Spring contact between one blade of an RJ45 plug and a circuit board. Datum: jack's axis for z, jack's front for y, in mm.

- Main board: y 11.6 to 12.8, with a 0.8 hole at z 2.2.
- A small board (y 3.1 to 7.2, top z 5.73) needs a soldered joint to the contact on its top. A plastic roof lies at z 6.18.
- The free end lies in a comb slot 0.6 wide, y 9.6 to 10.7, with its floor at z 0.6. It must rest there under preload.
- A seated plug, whose nose stops at y 8.6, lifts the free end's underside to about z 1.2. Give at least 1 N on the blade.
- Neighbours stand at 1.02 pitch.
- 1.5 A, 750 matings, -10 to 60 °C.
- Needed: 2,000,000 a year, four to a jack.

The comb lies well below the joint on the small board, and the beam between them needs length to flex, so the spring becomes a hairpin: a leg along the board's top, a bend round its front edge at y 2, and a beam running back down to the comb.

Phosphor bronze strip of spring temper gives spring and conductivity at a fair price; gold covers it for 750 matings. The section is 0.45 thick and 0.5 wide, which leaves 0.05 on each side in the slot. Inside bend radii of 0.9, twice the thickness, suit stamping in that temper if the contact lies along the strip's rolling direction.

Free, the beam slopes at 21 degrees and its tip's underside would lie near z 0.3. The comb's floor lifts it about 0.3 and so preloads it. The plug's blade presses near y 8, not at the tip. A load there raises the tip about 0.58 per newton, so the lift of 0.91 from free to mated takes about 1.6 N, to be gauged.

That meets the 1 N, and the bend bears it: on a lever of 6 it makes 9.4 N·mm, or about 560 MPa in this section, and spring-temper phosphor bronze yields at some 600 to 700. A free slope of 23 degrees would overload the bend: the lift would be 1.24 and the force 2.1 N, which makes about 760 MPa, and the contact would take a set when first mated.

Behind the small board the leg steps down to z 2.2, and its tail passes 0.4 beyond the main board for soldering.

The part in FreeCAD (millimetres):

```python
"""Low contact, of phosphor bronze strip in spring temper. The program's X is the brief's y and its Y the brief's z, from the same origin; the width is centred on Z = 0."""

import FreeCAD as App
import Part
from FreeCAD import Vector
from math import radians, tan

BOARD_Y = 11.6
BOARD_T = 1.2
TAIL_OUT = 0.4
BOARD_BACK = BOARD_Y + BOARD_T
CONTACT_T, CONTACT_W, CONTACT_R, ROWS_Z = 0.45, 0.5, 0.9, (2.2, 5.2)
JOG_Y, LEG_Z, BEND_Y, BEAM_Z, BEAM_ANGLE, TIP_Y = (8, 10.2), 5.95, 2, 3.65, 21, 10.2


def contact_line(row):
    """A spring contact's free middle line as (y, z), from its tail to its tip. Mated, its beam lies at about 15 degrees. Row 0 is this contact; row 1 is the neighbouring kind, whose tail stands at z 5.2."""
    return [(BOARD_BACK + TAIL_OUT, ROWS_Z[row]), (JOG_Y[1], ROWS_Z[row]), (JOG_Y[0], LEG_Z), (BEND_Y, LEG_Z), (BEND_Y, BEAM_Z),
            (TIP_Y, BEAM_Z - (TIP_Y - BEND_Y) * tan(radians(BEAM_ANGLE)))]


def edges_at(shape, corners):
    """The upright edges of the shape that stand on the given corners."""
    return [e for e in shape.Edges if any((e.CenterOfMass - c).Length < 1e-3 for c in corners)]


points = [Vector(*p) for p in contact_line(0)]
thickness = CONTACT_T
radius = CONTACT_R
width = CONTACT_W

# Both sides of the strip, half a thickness from the middle line, with sharp corners
normals = [Vector(0, 0, 1).cross((b - a).normalize()) for a, b in zip(points, points[1:])]
mitres = [(m + n) * (thickness / 2 / (1 + m.dot(n)))
          for m, n in zip(normals[:1] + normals, normals + normals[-1:])]
left = [p + m for p, m in zip(points, mitres)]
right = [p - m for p, m in zip(points, mitres)]

# The first bend turns right, the other three turn left
inner = [right[1]] + left[2:5]
outer = [left[1]] + right[2:5]

profile = Part.Face(Part.makePolygon(left + right[::-1] + left[:1]))
strip = profile.translated(Vector(0, 0, -width / 2)).extrude(Vector(0, 0, width))
strip = strip.makeFillet(radius, edges_at(strip, inner))
result = strip.makeFillet(radius + thickness, edges_at(strip, outer))

Part.show(result)
```
